A row of equal gears links the wheels on each side of a sewer crawler. Design the idler; we need 1,800 a year.

It turns on a fixed, hardened 8 mm pin, with a bronze bush of 8 x 10 x 6 mm pressed into it. It meshes with a gear on each side, at 27.5 mm centres: module 1.25, 22 teeth, 20° pressure angle. All turn at the same speed.

Measured from the hull's flank, the neighbours' teeth stand from 0.5 to 7.5 mm, and the cover's inner face lies at 8 mm. The case wall runs round the pin's axis at a radius of 15.5 mm.

A jammed wheel puts up to 550 N on the teeth at a mesh, the train's friction included. The case is packed with grease.

Equal speed at 27.5 mm centres means the same 22 teeth of module 1.25. The tip radius is 15 mm, which clears the case by 0.5 mm.

I use 42CrMo4, turned and then hobbed. With teeth 7 mm wide, 550 N gives 550/(7 × 1.25 × 0.33) = 190 MPa at the root. An idler's teeth are bent both ways in every turn, so that margin is wanted. Each tooth is 0.1 mm thinner than half the pitch, for backlash.

A 14 mm boss stands 0.4 mm beyond the teeth on both sides. It runs between hull and cover with 0.1 mm of play at each end, so the teeth never rub. The bore is 9.98 mm, which grips the bush.

The part in CadQuery (millimetres):

```python
"""Idler gear. Its bosses run between the chassis, at z = 0, and the cover."""

import math
import cadquery as cq

LEAD = 0.3  # lead-in on seats and shaft ends
SNUG = 0.02  # off the hole of a bought pin or bush
MODULE = 1.25
TEETH = 22
BACKLASH = 0.1
GEAR_W = 7
GEAR_GAP = 0.5
IDLER_BUSH_D = 10
IDLER_BOSS_D = 14
IDLER_PLAY = 0.1
CASE_DEPTH = 8


def gear_outline(plane, module, teeth, backlash, turn=0):
    """Involute teeth of 20 degrees, the first one at the angle turn."""
    pitch_r, pressure = module * teeth / 2, math.radians(20)
    base_r, tip_r, root_r = pitch_r * math.cos(pressure), pitch_r + module, pitch_r - 1.25 * module
    flank_r = pitch_r + module / 10

    def involute(a):
        return math.tan(a) - a

    def half(r):
        return (math.pi / 2 - backlash / module) / teeth + involute(pressure) - involute(math.acos(min(base_r / r, 1)))

    def spot(r, k, side):
        a = math.radians(turn + 360 * k / teeth) + side * half(r)
        return (r * math.cos(a), r * math.sin(a))

    outline = plane.moveTo(*spot(root_r, 0, -1))
    for k in range(teeth):
        outline = (
            outline.lineTo(*spot(base_r, k, -1))
            .threePointArc(spot(flank_r, k, -1), spot(tip_r, k, -1))
            .threePointArc(spot(tip_r, k, 0), spot(tip_r, k, 1))
            .threePointArc(spot(flank_r, k, 1), spot(base_r, k, 1))
            .lineTo(*spot(root_r, k, 1))
            .threePointArc(spot(root_r, k + 0.5, 0), spot(root_r, k + 1, -1))
        )
    return outline.close()


ends = (IDLER_PLAY, CASE_DEPTH - IDLER_PLAY)
boss = cq.Workplane("XY", origin=(0, 0, ends[0])).circle(IDLER_BOSS_D / 2).extrude(ends[1] - ends[0])
gear = (
    gear_outline(cq.Workplane("XY", origin=(0, 0, GEAR_GAP)), MODULE, TEETH, BACKLASH)
    .extrude(GEAR_W)
    .union(boss)
    .faces(">Z")
    .workplane()
    .hole(IDLER_BUSH_D - SNUG)
)
gear = gear.faces("<Z or >Z").edges(cq.selectors.RadiusNthSelector(0)).chamfer(LEAD)

result = gear
```
